Four identical posts hold a robot's payload deck above its body, across an open gap through which a laser scanner looks. Datum: the post's centre, on top of the body's cover plate.

The deck's lower plate begins 27.7 mm up. Both plates have M4 clearance holes 16 mm ahead of and behind the centre, and most have a 23 mm hole in the middle, through which leads pass with their plugs on. Other leads end in a switch or socket that hangs down into the post.

With 60 kg on the deck and someone leaning on its front rim, a post is pushed with up to 780 N or pulled with up to 300 N. To stay out of the scanner's view it must fit in a 50 mm circle. It is in plain sight, indoors. Yearly need: 3,200.

Leads go through the middle and screws pass beside them, so the post is a thick ring. Tube 40 mm outside and 24 mm inside comes close to that shape already; it only needs facing to length and drilling. Turning it from solid bar would waste the core.

The bore clears the plates' 23 mm holes. The 8 mm wall puts each 4.5 mm screw hole in its middle, with 1.75 mm of metal on either side. At 40 mm the post stays inside the 50 mm circle and still gives the deck a broad foot.

Stress is no issue: 780 N on 772 mm² is 1 MPa. What counts is that all four are equally long and square, or the deck would rock. So both ends are faced, to 27.7 mm.

The outer edges have a 0.3 mm chamfer, and the post is powder-coated because it shows.

The model, in FreeCAD:

```python
"""Post."""

import FreeCAD as App
import Part
from FreeCAD import Vector

PLATE = 2.28
CLEAR = {2.5: 2.9, 3: 3.4, 4: 4.5, 5: 5.5, 6: 6.6}  # ISO 273 clearance holes
DECK_Z = 320
SPACER_L = 24
DECK_UNDER = DECK_Z - PLATE
LOWER_Z = DECK_UNDER - SPACER_L
DRUM_Z = 266
POST_D, POST_BORE, POST_H, POST_CHAMFER = 40, 24, LOWER_Z - DRUM_Z, 0.3
POST_BOLT = (POST_D + POST_BORE) / 4


def make_sleeve(inner, outer, length, z=0):
    base = Vector(0, 0, z)
    return Part.makeCylinder(outer / 2, length, base).cut(Part.makeCylinder(inner / 2, length, base))


post = make_sleeve(POST_BORE, POST_D, POST_H)
rims = [e for e in post.Edges if isinstance(e.Curve, Part.Circle) and e.Curve.Radius > POST_BOLT]
post = post.makeChamfer(POST_CHAMFER, rims)
for y in (POST_BOLT, -POST_BOLT):
    post = post.cut(Part.makeCylinder(CLEAR[4] / 2, POST_H + 2, Vector(0, y, -1)))

result = post
Part.show(result)
```
